Each end of a crane's rope drum needs a part that joins the drum's shell to its journal and passes on up to 8.5 kN m; one end must also hold the tails of two 16 mm ropes, each pulling under 2 kN after its dead turns. From the drum's axis, the shell is 396 mm outside with a 354 mm seat 10.5 mm deep, and a ring inside it leaves 320 mm clear; the journal has a 100 mm spigot and a 220 mm flange with eight 22 mm holes on a 175 mm circle. The ropes leave the shell half a turn apart at a radius of 200 mm, and three clamps of 65 by 35 mm, with M12 bolts 40 mm apart, hold each on the outer face. Twenty a year.

I want no weld on the drum, so this is a turned S355 disc that centres everything. A 353.9 mm spigot enters the shell, and a 100 mm bore takes the journal.

Six M20 tie rods pull the drum together. Their holes lie at a radius of 145 mm, where the nuts clear the journal's flange and the rods clear the inner ring. At 120 kN each and a friction of 0.15, the shell's face carries 6 × 120 × 0.15 × 0.187 = 20 kN m, more than twice the load. Two 8 mm pin holes line up the grooves.

Two slots of 140 by 22 mm let the ropes slant out to the face. The clamps' corners reach 228 mm from the axis, which sets the 460 mm diameter. Their M12 holes are blind in the 30 mm flange.

Both ends use the same disc, so one end has slots and threads that it doesn't need; in return there is only one part to make.

The part in build123d (millimetres):

```python
"""Drum disc."""

import math
from build123d import *

SIDES = (-1, 1)
CLEAR = {5: 5.5, 6: 6.6, 8: 9, 10: 11, 12: 13.5, 14: 16, 16: 18, 20: 22}  # clearance holes
PITCH = {5: 0.8, 6: 1, 8: 1.25, 10: 1.5, 12: 1.75, 14: 2, 16: 2, 20: 2.5}
DRUM_OD = 396
DRUM_SEAT = 354
DRUM_PIN = 8
DRUM_PIN_R = 184.5
PIN_TURN = 90
DISC_D = 460
DISC_T = 30
DISC_SPIGOT = 10
STUB_D = 100
TIE_ROD_R = 145
STUB_PCD = 175
ROPE_SLOT, SLOT_TURN = (140, 22), 120  # where a rope slants out through the disc
ROPE_END_R = 185
CLAMP_TURN = 180
CLAMP_PLACES = (-50, 0, 50)
CLAMP_BOLTS = [(s * 20, 0) for s in SIDES]


def polar(r, degrees):
    return r * math.cos(math.radians(degrees)), r * math.sin(math.radians(degrees))


def turned(profile):
    """A body of revolution about z from its (radius, z) outline."""
    with BuildPart() as part:
        with BuildSketch(Plane.XZ):
            Polygon(*profile, align=None)
        revolve(axis=Axis.Z)
    return part.part


def stepped(start, *steps, lead=1):
    """The outside of a shaft from z = start through (diameter, to z), with a lead-in at every outer corner."""
    points, sizes = [], [0, *(d for d, _ in steps), 0]
    for k, (d, end) in enumerate(steps):
        points += [(d / 2 - lead, start), (d / 2, start + lead)] if d > sizes[k] + 2 * lead else [(d / 2, start)]
        points += [(d / 2, end - lead), (d / 2 - lead, end)] if d > sizes[k + 2] + 2 * lead else [(d / 2, end)]
        start = end
    return points


def on_circle(r, count, start=0):
    return [polar(r, start + 360 * k / count) for k in range(count)]


DRUM_PINS, TIE_RODS, STUB_BOLTS = on_circle(DRUM_PIN_R, 2, PIN_TURN), on_circle(TIE_ROD_R, 6, PIN_TURN), on_circle(STUB_PCD / 2, 8)
SPIGOT_D = DRUM_SEAT - 0.1
DISC_OUTSIDE = stepped(-DISC_SPIGOT, (SPIGOT_D, 0), (DISC_D, DISC_T))
DISC_INSIDE = [(STUB_D / 2, -DISC_SPIGOT), (STUB_D / 2, DISC_T - 1), (STUB_D / 2 + 1, DISC_T)]
ROPE_TURNS = {1: 180, -1: 0}
TAILS = {s: Rot(0, 0, CLAMP_TURN + turn) * Pos(ROPE_END_R, 0, DISC_T) for s, turn in ROPE_TURNS.items()}

with BuildPart() as part:
    add(turned(DISC_OUTSIDE + DISC_INSIDE[::-1]))
    with BuildSketch():
        with PolarLocations(DRUM_OD / 2, 2, SLOT_TURN):
            SlotOverall(*ROPE_SLOT, rotation=90)
    extrude(amount=DISC_T, mode=Mode.SUBTRACT)
    for d, spots in ((DRUM_PIN, DRUM_PINS), (CLEAR[20], TIE_RODS), (20, STUB_BOLTS)):
        with Locations(*spots):
            Hole(d / 2)
    with Locations(*[tail * Pos(x, y) for tail in TAILS.values() for y in CLAMP_PLACES for x, _ in CLAMP_BOLTS]):
        Hole(12 / 2, 18)
        Hole((12 - PITCH[12]) / 2, 23)

result = part.part
```
